A breaker's closing force passes through this small lever. While a catch supports its nose it is solid with the carrier it sits on; when the catch slides away, it must swing clear and let the contacts open.

Datum: its pivot on the carrier, x towards the catch.

- Pivot: 2.0 mm journal with 2.6 mm between its shoulders.
- Link: a 1.4 mm wire, parallel to the pivot, at (3.2, 0). It pushes with up to 16 N.
- Catch: top face at y = -0.1, from x = 6.5 to 8.5. It withdraws in +x, and 0.7 mm of travel must free the nose.
- Stops: 1.6 mm pegs at (3.0, 2.7) and (-1.7, -3.7), which should allow about 4° up and 76° down.

It may stay loaded at ON for years, close to where arcs are broken, in air from -5 to +40 °C. We use 2,000,000 a year.

The release point rests on a 0.7 mm overlap, so the nose ends at x = 7.2 and has to stay there. PPS with 40 % glass hardly creeps or swells with moisture and stands heat, which suits a part that is loaded for years beside an arc.

With the link at 3.2 mm and the nose at 7.2 mm, the catch carries at most 16 × 3.2 / 7.2 = 7 N. Less force there means less friction when it has to slide out. The nose's lower face lies on the line through the pivot, so it leaves the catch squarely.

Where the nose begins it is 1.4 mm high and 2.4 mm thick: 7 N × 2.3 mm / 0.8 mm3 = 20 MPa, which is low for this material.

A round 3.4 mm boss surrounds the link's hole and is also what meets both pegs. Both holes have 0.15 mm of play. The outline is the same right through, so a simple two-plate injection mould makes it.

CAD program (OpenSCAD, mm):

```openscad
// Latch. The link pushes on its eye, and its nose lies on the trip lever's catch

$fn = 96;

PIN_D = 2;
FIT = 0.15;
LINK_D = 1.4;
LATCH_L = 7.2;
LATCH_EYE = 3.2;
LATCH_T = 2.4;

module latch() {
    linear_extrude(height = LATCH_T, center = true)
        difference() {
            union() {
                circle(r = 2);
                translate([LATCH_EYE, 0]) circle(d = 3.4);
                polygon([
                    [0, -1.6],
                    [LATCH_EYE, -1.6],
                    [4.8, 0],
                    [LATCH_L, 0],
                    [LATCH_L - 0.15, 1.2],
                    [0, 1.9]
                ]);
            }
            circle(d = PIN_D + FIT);
            translate([LATCH_EYE, 0]) circle(d = LINK_D + FIT);
        }
}

latch();
```
